- Runs up two ramps as a latch closes, and then carries the door's load at rest.
- Datum: its axis, from the middle of its length.
- Fork: gap 29.5 mm, in which it turns with its axle.
- Axle: hard plastic, 3.2 mm across and 35 mm long, with a waist 3.06 mm across and 2 mm long in the middle. It is pushed in from one end, must stay put without glue and turns with this piece.
- Ramps: two ribs, 2.5 mm wide, 8 mm either side of the middle. Their final seat lies 3 mm from the axis.
- Load 30 N, shared by the two ribs. No grease.
- 400,000 a year, washed at 70 °C.

The seat 3 mm from the axis makes this a 6 mm roller, and the fork allows a length of 29 mm with 0.25 mm free at each end. Acetal rolls and slides dry, and gives enough for a press fit.

The axle must be gripped, yet go in by a simple push. The bore is tightest over its middle 8 mm: 3.14 mm on a 3.2 mm axle, or 1.9%. In its centre a bead of 3.06 mm clicks into the waist and stops the axle from creeping out. Outside the middle 8 mm the bore widens to both ends, which guides the axle in and lets two core pins draw out of the injection mould.

The mould parts along the axis. The gate sits in the middle of the length, between the two tracks, so its mark never runs on a rib.

The part in FreeCAD (millimetres):

```python
"""Roller. A sleeve along x. Its bore has a bead and a tight land in the middle, and widens to both ends."""

from math import radians, tan
import FreeCAD as App
import Part
from FreeCAD import Vector

RIB_DRAFT = 0.6
RIB_LEAN = tan(radians(RIB_DRAFT))
ROLLER_D = 6
ROLLER_L = 29
BORE_D, BORE_L, WAIST_D, WAIST_L = 3.14, 8, 3.06, 2  # the roller grips the axle's middle and clicks into its waist

half, land, bead = ROLLER_L / 2, BORE_D / 2, WAIST_D / 2
bore = [(WAIST_L / 4, bead), (WAIST_L / 2, land), (BORE_L / 2, land), (half, land + half * RIB_LEAN)]
profile = [(-x, r) for x, r in reversed(bore)] + bore + [(half, ROLLER_D / 2), (-half, ROLLER_D / 2)]
points = [Vector(x, r, 0) for x, r in profile]
face = Part.Face(Part.makePolygon(points + points[:1]))

result = face.revolve(Vector(0, 0, 0), Vector(1, 0, 0), 360)
Part.show(result)
```
